The left door of a small aircraft's cabin has a check cord that stops it from being flung open. This part ties the cord to the door.

- It sits on the inner face of the door's 1.5 mm polycarbonate pane, 120 mm aft of the cabin's datum and 1,876 mm above the ground. The pane must not be drilled.
- The pane is curved. Its inner face lies 3.7 mm inside the cabin's outer surface, whose half width is 398 mm at a height of 1,687, 364 at 1,844 and 325 at 1,967.
- The cord is 4 mm thick. With the door shut it runs to a post about 330 mm further aft and 110 mm further inboard, at nearly the same height.
- Allow a 200 N jerk, in any direction between along the pane and straight off it.
- Make 20 a year.

No hole is allowed in the pane, so the part has to be glued on, and its foot must fit a surface curved both ways. Printing PA12 from powder gives that fit without a tool, which suits 20 pieces a year.

The foot is 40 × 24 mm with 8 mm corners and about 4 mm thick. Its underside is cut to the pane's inner surface, so the glue line stays even. A straight pull of 200 N over roughly 900 mm² is 0.22 MPa on the glue. A pull along the pane also tilts the foot, as the hole lies 9.1 mm above the glue. Across the foot, where it is weakest, 200 × 9.1 = 1,820 N·mm on a section modulus of about 3,360 mm³ make 0.54 MPa at the long edge. The worst slant between the two makes √(0.22² + 0.54²) = 0.58 MPa. A two-part polyurethane on sanded faces bears several MPa.

The eye stands on the foot as an 8 mm thick plate with a round head of 7 mm radius. Its 6 mm hole passes the 4 mm cord freely. The two sides of the hole leave 2 × 4 × 8 = 64 mm², so the same jerk makes about 3 MPa there. A pull along the pane and square to the plate bends it where it meets the foot, 5.1 mm below the hole's middle: 200 × 5.1 = 1,020 N·mm on 14 × 8² / 6 = 149 mm³ make about 7 MPa. Printed PA12 bears over 40. The plate stands lengthwise, in line with the cord when the door is shut.

The part in CadQuery (millimetres):

```python
"""Port cord eye."""

import math
import cadquery as cq

CABIN = ((680, -930, 615, 240, 0.11, 0.03, 0), (720, -1090, 665, 315, 0.11, 0.03, 0), (830, -1205, 710, 365, 0.1, 0.03, 0), (985, -1240, 770, 405, 0.1, 0.03, 0),
         (1155, -1205, 795, 425, 0.1, 0.03, 0), (1335, -1105, 800, 430, 0.1, 0.02, 0), (1510, -1000, 775, 425, 0.1, 0.01, 0), (1690, -860, 730, 400, 0.1, 0, 0),
         (1850, -710, 665, 365, 0.1, 0, 0), (1975, -570, 590, 325, 0.1, 0, 0), (2050, -430, 480, 285, 0.06, 0, 0), (2110, -390, 400, 275, 0.03, 0, 0), (2185, -425, 425, 325, 0.02, 0, 0))
SKIN = 2
BOND = 0.18
PANE_T = 1.5
CORD_AT = (120, 1876)
CORD_EYE = (40, 24, 20)


def cos(angle):
    return math.cos(math.radians(angle))


def sin(angle):
    return math.sin(math.radians(angle))


def blend(rows, v):
    """The row at v, 0 to 1, on the cubic B-spline that the rows steer."""
    rows = [[2 * a - b for a, b in zip(*rows[:2])], *rows, [2 * b - a for a, b in zip(*rows[-2:])]]
    k = max(0, min(int(v * (len(rows) - 3)), len(rows) - 4))
    t = v * (len(rows) - 3) - k
    weights = ((1 - t) ** 3, 3 * t**3 - 6 * t * t + 4, -3 * t**3 + 3 * t * t + 3 * t + 1, t**3)
    return [sum(w * value for w, value in zip(weights, column)) / 6 for column in zip(*rows[k:k + 4])]


def skin_point(rows, u, v):
    """The point of a shell at u, 0 to 1 round it from the tail, and v, 0 to 1 from its first row to its last."""
    z, nose, tail, half, full, flare, rake = blend(rows, v)
    c, s = cos(360 * u), sin(360 * u)
    r = 1 + full * (2 * c * s) ** 2
    x = (nose + tail) / 2 + (tail - nose) / 2 * r * c
    return cq.Vector(x, half * r * s * (1 + flare * r * c), z + rake * x)


def sunk_point(rows, u, v, depth):
    """The point so deep under the skin. The cabin's open rims stay in their plane."""
    p, step = skin_point(rows, u, v), 1e-4
    along, up = skin_point(rows, u + step, v) - p, skin_point(rows, u, v + step) - p
    q = p - along.cross(up).normalized() * depth
    rim = max(0, min(v, 1 - v))
    return q + up * ((p.z - q.z) / up.z * (1 - 12 * rim) ** 3) if rim < 1 / 12 else q


def hull(rows, depth=0, patches=8, spans=7):
    """The solid that lies so deep under the skin of these rows."""
    sections, count, levels = [], patches * spans, 2 * len(rows) + 11
    for level in range(levels):
        ring = [sunk_point(rows, (k + spans / 2) / count, level / (levels - 1), depth) for k in range(count)]

        def way(k):
            near = ring[(k + 1) % count] - ring[(k - 1) % count]
            far = ring[(k + 2) % count] - ring[(k - 2) % count]
            return near * (8 / 12) - far * (1 / 12)

        edges = []
        for patch in range(patches):
            k, pace = patch * spans, 1 + patch % 2
            edges.append(cq.Edge.makeSpline(
                [ring[(k + i) % count] for i in range(spans + 1)],
                tangents=[way(k) * (1 / pace), way((k + spans) % count) * (1 / pace)],
                parameters=[i * pace for i in range(spans + 1)],
                scale=False,
            ))
        sections.append(cq.Wire.assembleEdges(edges))
    return cq.Solid.makeLoft(sections)


def door_plane(x, z):
    """On the port door's skin: z points into the cabin, x aft."""
    cabin = hull(CABIN)
    ray = cq.Edge.makeLine(cq.Vector(x, 0, z), cq.Vector(x, -1000, z))
    hit = min(cabin.intersect(ray).Vertices(), key=lambda vertex: vertex.Y)
    at = cq.Vector(hit.X, hit.Y, hit.Z)
    out = min(cabin.Faces(), key=lambda face: face.distance(hit)).normalAt(at)
    return cq.Plane(origin=at, xDir=cq.Vector(0, 0, 1).cross(out), normal=out * -1)


LINING = SKIN + BOND


def make_port_cord_eye():
    """It takes the door's check cord. The origin lies on the door's outer surface at CORD_AT; z points into the cabin and x aft, so the foot begins at z = 3.86."""
    (long, wide, high), under = CORD_EYE, LINING + PANE_T + BOND
    foot = cq.Workplane("XY").rect(long, wide).extrude(under + 4).edges("|Z").fillet(8)
    eye = (
        cq.Workplane("XZ")
        .moveTo(-7, 0)
        .lineTo(-7, high - 7)
        .threePointArc((0, high), (7, high - 7))
        .lineTo(7, 0)
        .close()
        .moveTo(0, high - 7)
        .circle(3)
        .extrude(4, both=True)
    )
    inside = hull(CABIN, under).moved(cq.Location(door_plane(*CORD_AT)).inverse)
    return foot.union(eye).intersect(cq.Workplane(obj=inside))


result = make_port_cord_eye()
```
